This rail joins the two front posts at the foot of a 680 kg machine's welded steel frame.

- The posts' facing sides are 1000 mm apart. The posts are 60 mm deep, and the rail lies flush with their front and lower ends.
- A 50 x 50 mm upright that carries part of an instrument rack (400 N) is welded on top, its centre 525 mm from the left post.
- A wheel plate is welded under each end, reaching 200 mm along the rail. The wheel swivels about a point 130 mm from the post and 65 mm behind the front, and trails it by 38 mm.
- Worst load: the machine rolls on two diagonal wheels, 3.4 kN on each.
- Room: 60 mm deep, 57 mm high.
- Indoors, painted with the frame. 12 a year.

As it swivels, the wheel pushes up as far as 168 mm from the post, so if the rail alone carries it, the bending moment is 3.4 kN x 168 = 571 N m. The wheel also sits behind the rail and twists it, which calls for a closed section. I take square tube 50 x 50 x 3 in S235, which welds without preparation. With its rounded corners, its section modulus is about 8040 mm³, so bending gives 71 MPa. The twist, at most 3.4 kN x 78 = 265 N m, adds about 20 MPa of shear. Both leave ample reserve for the welds.

The 50 mm width matches the upright that stands on it, so that joint can be welded all round. The tube is sawn square to 1000 mm and butts against both posts. Nothing is screwed to this rail, so it has no holes.

CAD program (build123d, mm):

```python
"""Front low rail, drawn about its middle: z runs from the left post to the right one, x to the rear and y up.

Of the frame's long rails, the outer ones lie between the posts, the others between the side rails."""

from build123d import *

ORIGIN, DOWN = Location(), Rot(180, 0, 0)
FRONT, REAR, LEFT, RIGHT = Rot(90, 0, 0), Rot(90, 180, 0), Rot(90, -90, 0), Rot(90, 90, 0)
BOTH = (-1, 1)


def ring_of(at, circle, count, start=0):
    return [at * Rot(0, 0, start + 360 * k / count) * Pos(circle / 2, 0, 0) for k in range(count)]


def corners_of(at, wide, high):
    return [at * Pos(i * wide / 2, j * high / 2, 0) for j in BOTH for i in BOTH]


def raised(places, z):
    return [at * Pos(0, 0, z) for at in places]


def behind(places, z):
    return [at * Pos(0, 0, -z) * DOWN for at in places]


def within(at, places):
    """The places as the piece that stands at `at` sees them."""
    return [at.inverse() * place for place in places]


def middle(span):
    return (span[0] + span[1]) / 2


def length(span):
    return span[1] - span[0]


THIN = 1.5
SHEET = 2
THICK = 3
FRAME_X, FRAME_Y = (10, 1090), (0, 800)
BASE_Z, SILL_Z, TOP_Z = 138, 950, 1850
POST_W, POST_D, RAIL, TUBE_WALL, TUBE_R = 40, 60, 50, 3, 4
BAY_X = (FRAME_X[0] + POST_W, FRAME_X[1] - POST_W)
MID_X, MID_Y = middle(FRAME_X), middle(FRAME_Y)
POST_X = (FRAME_X[0] + POST_W / 2, FRAME_X[1] - POST_W / 2)
POST_Y = (POST_D / 2, FRAME_Y[1] - POST_D / 2)
RAIL_X = (FRAME_X[0] + RAIL / 2, FRAME_X[1] - RAIL / 2)
RAIL_Y = (RAIL / 2, FRAME_Y[1] - RAIL / 2)
LOW_RAIL_Z, SILL_RAIL_Z, TOP_RAIL_Z = BASE_Z + RAIL / 2, SILL_Z - RAIL / 2, TOP_Z - RAIL / 2
BAY_Z = (BASE_Z + RAIL, SILL_Z - RAIL)
CENTRE_POST_X = 575
BEARER_Y = (85, 530)
CROSS_RAIL_X = (187, 313, 913)
LONG_RAILS = {name: Pos(MID_X, y, z) * RIGHT for name, (y, z) in {
    "Front low rail": (RAIL_Y[0], LOW_RAIL_Z), "Middle low rail": (BEARER_Y[1], LOW_RAIL_Z), "Rear low rail": (RAIL_Y[1], LOW_RAIL_Z),
    "Front sill": (RAIL_Y[0], SILL_RAIL_Z), "Front bearer": (BEARER_Y[0], SILL_RAIL_Z), "Rear bearer": (BEARER_Y[1], SILL_RAIL_Z),
    "Rear sill": (RAIL_Y[1], SILL_RAIL_Z), "Front top rail": (RAIL_Y[0], TOP_RAIL_Z), "Rear top rail": (RAIL_Y[1], TOP_RAIL_Z)}.items()}
SKIN_Y = -17  # front edge of the side panels, face of the cabinet doors
SIDE_DEEP = 15
SIDE_Z = (BASE_Z, 1857)
SIDE_SCREW_Z = (165, 980, 1825)
SIDE_PANELS = [Pos(FRAME_X[0] - SIDE_DEEP, MID_Y, middle(SIDE_Z)) * RIGHT, Pos(FRAME_X[1] + SIDE_DEEP, MID_Y, middle(SIDE_Z)) * LEFT]
SIDE_SCREWS = [at * Pos(y - MID_Y, z - middle(SIDE_Z), 0) * DOWN for at in SIDE_PANELS for y in POST_Y for z in SIDE_SCREW_Z]
LOWER_COVER_Z, SERVICE_Z, UPPER_COVER_Z = (BASE_Z, 686), (690, 1200), (1202, TOP_Z)
LOWER_COVER, SERVICE_PANEL, UPPER_COVER = (Pos(MID_X, FRAME_Y[1], middle(z)) * REAR for z in (LOWER_COVER_Z, SERVICE_Z, UPPER_COVER_Z))
LOWER_COVER_SCREWS = raised([*corners_of(LOWER_COVER, length(POST_X), length(LOWER_COVER_Z) - 120), Pos(MID_X, FRAME_Y[1], LOW_RAIL_Z) * REAR], SHEET)
UPPER_COVER_SCREWS = raised([*corners_of(UPPER_COVER, length(POST_X), length(UPPER_COVER_Z) - 120), Pos(MID_X, FRAME_Y[1], TOP_RAIL_Z) * REAR], SHEET)
SILL_SCREW_PITCH = 200  # the service panel is screwed to the posts, and along the sill just under the gas inlets
SERVICE_SCREWS = raised(corners_of(SERVICE_PANEL, length(POST_X), length(SERVICE_Z) - 40) + [Pos(MID_X + k * SILL_SCREW_PITCH, FRAME_Y[1], SILL_RAIL_Z) * REAR for k in range(-2, 3)], THICK)
HANG_NECK = 8
HANG_HOLE = 13
HANG_DOWN = 110
HANG_LIFT = (HANG_HOLE - HANG_NECK) / 2
SIDE_PINS = [pin for at in SIDE_PANELS for pin in ring_of(at * Pos(0, length(SIDE_Z) / 2 - 2 * HANG_DOWN, SHEET), length(POST_Y), 2)]
COVER_PINS = [Pos(x, FRAME_Y[1], zs[1] - HANG_DOWN) * FRONT for zs in (UPPER_COVER_Z, LOWER_COVER_Z) for x in POST_X]
HANG_HOLES = [Pos(0, 0, HANG_LIFT) * at * DOWN for at in raised(SIDE_PINS, SIDE_DEEP - SHEET) + COVER_PINS]
BASE_SHEET = Pos(MID_X, MID_Y, BAY_Z[0])
ROOF_SHEET = Pos(MID_X, MID_Y, TOP_Z)
SHEET_SCREW_PITCH = 400
BASE_SCREWS, ROOF_SCREWS = (raised(corners_of(at, length(RAIL_X), SHEET_SCREW_PITCH), SHEET) for at in (BASE_SHEET, ROOF_SHEET))
HOOD_FRONT_Y = 30
HOOD_D = 600
HOOD_SCREW_PITCH = 510
HOOD = Pos(MID_X, HOOD_FRONT_Y + HOOD_D / 2, TOP_Z + SHEET)
HOOD_SCREWS = raised(corners_of(HOOD, CROSS_RAIL_X[2] - CROSS_RAIL_X[0], HOOD_SCREW_PITCH), THIN)
FASCIA_SCREWS = [Pos(x, -SHEET, z) * FRONT for x, z in (
    (58, 1829), (293, 1829), (20, 1542), (20, 1473), (20, 1220), (346, 1829), (711, 1829), (1058, 1829), (1080, 1549), (1080, 1266), (1080, 982))]
CABINET_DOOR_X = ((28, 578), (586, 1072))
KNUCKLE_OFFSET = 7
KNUCKLE_Z = (232, 853)
CABINET_AXES = (CABINET_DOOR_X[0][0] - KNUCKLE_OFFSET, CABINET_DOOR_X[1][1] + KNUCKLE_OFFSET)
LEFT_HINGES, RIGHT_HINGES = ([Pos(x, SKIN_Y, z) for z in KNUCKLE_Z] for x in CABINET_AXES)
LEAF_HOLES = {hand: [Pos(hand * 14, -SKIN_Y - THICK, z) * FRONT for z in (-15, -48)] for hand in BOTH}
LEAF_SCREWS = [at * hole for hand, hinges in ((1, LEFT_HINGES), (-1, RIGHT_HINGES)) for at in hinges for hole in LEAF_HOLES[hand]]
MAGNETS = [Pos(x, 0, z) * FRONT for x, z in ((562, 260), (634, 909))]  # on the centre post and the sill
CHAMBER_W = 500
CHAMBER_D = 500
WALL = 15
AXIS_X, FACE_Y, AXIS_Z = 662, 15, 1290
AXIS_Y = FACE_Y + CHAMBER_D / 2
CENTRE = Pos(AXIS_X, AXIS_Y, AXIS_Z)
RIGHT_WALL = CENTRE * RIGHT * Pos(0, 0, CHAMBER_W / 2)
REAR_WALL = CENTRE * REAR * Pos(0, 0, CHAMBER_D / 2)
CHAMBER_FEET = [Pos(AXIS_X + s * 235, y, SILL_Z) for y in BEARER_Y for s in BOTH]
CHAMBER_BOLTS, SLEEVE_D = behind(CHAMBER_FEET, RAIL), 22
SIDE_CLIPS = [RIGHT_WALL * Pos(x, y, WALL) * Rot(0, 0, turn) for x, y, turn in ((25, -287, 90), (175, -287, 90), (-5, 120, 90), (60, -20, 180), (60, -140, 180))]
AIR_RISER_X = 480  # the air hose to the main valve
AIR_CLIPS = [REAR_WALL * Pos(AXIS_X - AIR_RISER_X, y, WALL) for y in (-130, -20)]
HINGE_X = 992
HINGE_Y = -23
LINK_SPAN = 75
LINK_H = 276
BUSH_FLANGE = 2
LUG_T = 22
HINGE, DOOR_PIVOT = Pos(HINGE_X, HINGE_Y, AXIS_Z), Pos(HINGE_X - LINK_SPAN, HINGE_Y, AXIS_Z)
LINK_ENDS = [side * Pos(0, 0, LINK_H / 2) for side in (DOWN, ORIGIN)]
HINGE_BUSHES = [at * end for at in (HINGE, DOOR_PIVOT) for end in LINK_ENDS]
HINGE_FLOAT = 0.5
HINGE_PINS = [at * Pos(0, 0, gap) for at, gap in zip(HINGE_BUSHES, (0, HINGE_FLOAT, HINGE_FLOAT, 0))]
HINGE_LUGS = [Pos(at.position) for at in raised(HINGE_PINS[:2], BUSH_FLANGE + LUG_T / 2)]
GENERATOR = HOOD * Pos(CROSS_RAIL_X[1] - MID_X, 0, 0)
GENERATOR_SCREWS = raised(ring_of(GENERATOR, HOOD_SCREW_PITCH, 2, 90), SHEET)
GAS_PLATE_T = 4
GAS_PLATE_TOP = SILL_Z + THIN + GAS_PLATE_T
GAS_PLATE_SCREWS = [Pos(x, y, GAS_PLATE_TOP) for x in (75, 290) for y in (BEARER_Y[1], RAIL_Y[1])]
CLIP_HOLE = Pos(13, 0, THICK)
HOSE_CLIPS = [*(lug * Pos(-17, 98) * side * Pos(0, 0, LUG_T / 2) for lug, side in zip(HINGE_LUGS, (DOWN, ORIGIN))),
              *(Pos(x, BEARER_Y[1] + RAIL / 2, SILL_RAIL_Z) * REAR for x in (970, 1010)), *SIDE_CLIPS]
SMALL_CLIPS = [*(Pos(x, BEARER_Y[1] + RAIL / 2, SILL_RAIL_Z) * REAR for x in (AIR_RISER_X, 860)), *AIR_CLIPS]
CLIP_SCREWS = [at * CLIP_HOLE for at in HOSE_CLIPS + SMALL_CLIPS]
PLUNGER_FREE, PLUNGER_PRESS, DOOR_BOSS_L = 21, 4, 15
CABINET_SWITCH = Pos(CENTRE_POST_X + RAIL / 2, SKIN_Y + THIN + DOOR_BOSS_L + PLUNGER_FREE - PLUNGER_PRESS, 840) * Rot(0, 90, 180)  # at the free edge of the right cabinet door
COVER_SWITCHES = [Pos(BAY_X[0], FRAME_Y[1] - PLUNGER_FREE + PLUNGER_PRESS, z) * Rot(0, 90, 0) for z in (500, 1300)] + [CABINET_SWITCH]
COVER_SWITCH_HOLES = ring_of(Pos(0, 0, 30), 20, 2)
COVER_SWITCH_SCREWS = [at * hole for at in COVER_SWITCHES for hole in COVER_SWITCH_HOLES]
GEAR_PLATE_X = (520, 1040)
GEAR_PLATE_Y = BEARER_Y[1] - RAIL / 2 - SHEET
GEAR_PLATE_Z = (BAY_Z[0] + SHEET, 940)
GEAR_PLATE = Pos(middle(GEAR_PLATE_X), GEAR_PLATE_Y, GEAR_PLATE_Z[0]) * FRONT
GEAR_PLATE_SCREWS = [screw for at in (Pos(0, SILL_RAIL_Z - GEAR_PLATE_Z[0], 0), Pos(0, SHEET, -SHEET - RAIL / 2) * Rot(-90, 0, 0)) for screw in ring_of(GEAR_PLATE * at, 360, 2)]
FRAME_EARTH = Pos(BAY_X[1], POST_Y[1], 620) * LEFT
POST_EARTHS = [Pos(x, 12, 215) * side for x, side in zip(BAY_X, (RIGHT, LEFT))]
FRAME_TAPS = [(SIDE_SCREWS, 5, 25), (LEAF_SCREWS + CLIP_SCREWS, 4, 10), (MAGNETS, 4, 8), (COVER_SWITCH_SCREWS, 4, 35), (GENERATOR_SCREWS, 5, 12), ([FRAME_EARTH, *POST_EARTHS], 5, 10),
              (FASCIA_SCREWS + LOWER_COVER_SCREWS + UPPER_COVER_SCREWS + SERVICE_SCREWS + BASE_SCREWS + ROOF_SCREWS + HOOD_SCREWS + GAS_PLATE_SCREWS + GEAR_PLATE_SCREWS, 5, 12),
              (HANG_HOLES, HANG_HOLE, 2 * TUBE_WALL)]
CUT = Mode.SUBTRACT
HANGING = (Align.CENTER, Align.CENTER, Align.MAX)


def about(size):
    return (-size / 2, size / 2)


def slab(wide, high, zs, radius=0, at=ORIGIN, mode=Mode.ADD):
    with BuildSketch(Plane(at).offset(zs[0]), mode=Mode.PRIVATE) as outline:
        RectangleRounded(wide, high, radius) if radius else Rectangle(wide, high)
    extrude(outline.sketch, length(zs), mode=mode)


def drill(places, d, depth):
    """Holes from each place down its own z axis."""
    with Locations(*places):
        Cylinder(d / 2, depth, align=HANGING, mode=CUT)


def make_tube(at, wide, deep, long, through=()):
    """A frame member along z, tapped for each screw that ends inside it; through: (places, diameter)."""
    with BuildPart() as tube:
        slab(wide, deep, about(long), TUBE_R)
        slab(wide - 2 * TUBE_WALL, deep - 2 * TUBE_WALL, about(long), TUBE_R - TUBE_WALL, mode=CUT)
        for screws, thread, reach in FRAME_TAPS:
            for screw in within(at, screws):
                tip = (screw * Pos(0, 0, -reach)).position
                if abs(tip.X) < wide / 2 and abs(tip.Y) < deep / 2 and abs(tip.Z) < long / 2:
                    drill([screw], thread, reach)
        if through:
            drill(within(at, through[0]), through[1], 2 * RAIL)
    return tube.part


name = "Front low rail"

at = LONG_RAILS[name]
long = length(BAY_X) if round(at.position.Y) in RAIL_Y else length(RAIL_X) - RAIL

result = make_tube(at, RAIL, RAIL, long, (CHAMBER_BOLTS, SLEEVE_D) if "bearer" in name else ())
```
